We need the right-hand wall of a drawer box that hangs on a ball slide. Lengths run back from the wall's front end, heights up from its lower edge.

- The front and back walls of the box have rebates 12 mm wide to receive this wall. The rebates' seats are 289 mm apart.
- The front wall is 240 mm high, and the edges are to line up.
- A 4 mm bottom panel lies at heights 10 to 14. It is slid in from the rear and enters this wall by about 3.5 mm.
- The slide's rail lies on the outer face, centred at height 160. Its 4 mm screws are at 32, 147 and 262 mm and go 8.8 mm deep. No points may show inside.
- Load: 4 kg of contents; at worst, 135 N down at the front end.
- Annual quantity: 800.

Plywood, 12 mm thick, fills the rebates and is thick enough for the slide's screws. Their pilots, 2.6 mm across, are 9 mm deep and leave 3 mm of wood inside. Plywood also keeps its height as the humidity changes.

The panel is sawn to 289 x 240 mm. A groove 4.2 mm wide and 4 deep runs along the inner face, 10 mm above the lower edge. It is open at both ends, so the bottom can slide in after the sides are glued, and the router cuts it in one straight pass. It leaves 8 mm of wall.

Strength doesn't govern the panel itself: 135 N at the front end, taken back to the last screw, makes 35 Nm, about 0.3 MPa in a wall this deep. The three pilots are drilled in a jig, because they set how straight the drawer runs.

The part in OpenSCAD (millimetres):

```openscad
/*
Right drawer side.

x runs out from the wall's inner face, y back from the drawer's face, z up from
the sill under the drawer. The wall's front end is at y = 20, its lower edge at z = 10.
*/

$fn = 96;

FIT = 0.2;
PILOT = 2.6;  // for 4 mm wood screws
PLANK_T = 15;
DRAWER_RAIL_HOLES = [35, 150, 265];
SLIDE_Y = PLANK_T + 2;  // behind the drawer's face
SLIDE_Z = 170;  // above the sill
BOX_L = 299;
BOX_Z = [10, 250];
SIDE_T = 12;
REBATE_LIP = 5;
BOTTOM_T = 4;
BOTTOM_H = 20;
BOTTOM_GROOVE = 4;
EPS = 0.01;

// A box between two values on each axis.
module block(xs, ys, zs) {
    translate([xs[0], ys[0], zs[0]])
        cube([xs[1] - xs[0], ys[1] - ys[0], zs[1] - zs[0]]);
}

BOTTOM_Z = [BOTTOM_H, BOTTOM_H + BOTTOM_T + FIT];
BOX_Y = [PLANK_T, PLANK_T + BOX_L];
SIDE_Y = [BOX_Y[0] + REBATE_LIP, BOX_Y[1] - REBATE_LIP];

module side() {
    difference() {
        block([0, SIDE_T], SIDE_Y, BOX_Z);
        block([-EPS, BOTTOM_GROOVE], [SIDE_Y[0] - EPS, SIDE_Y[1] + EPS], BOTTOM_Z);
        for (y = DRAWER_RAIL_HOLES)
            translate([3, SLIDE_Y + y, SLIDE_Z])
                rotate([0, 90, 0])
                    cylinder(d = PILOT, h = SIDE_T - 3 + EPS);
    }
}

side();
```
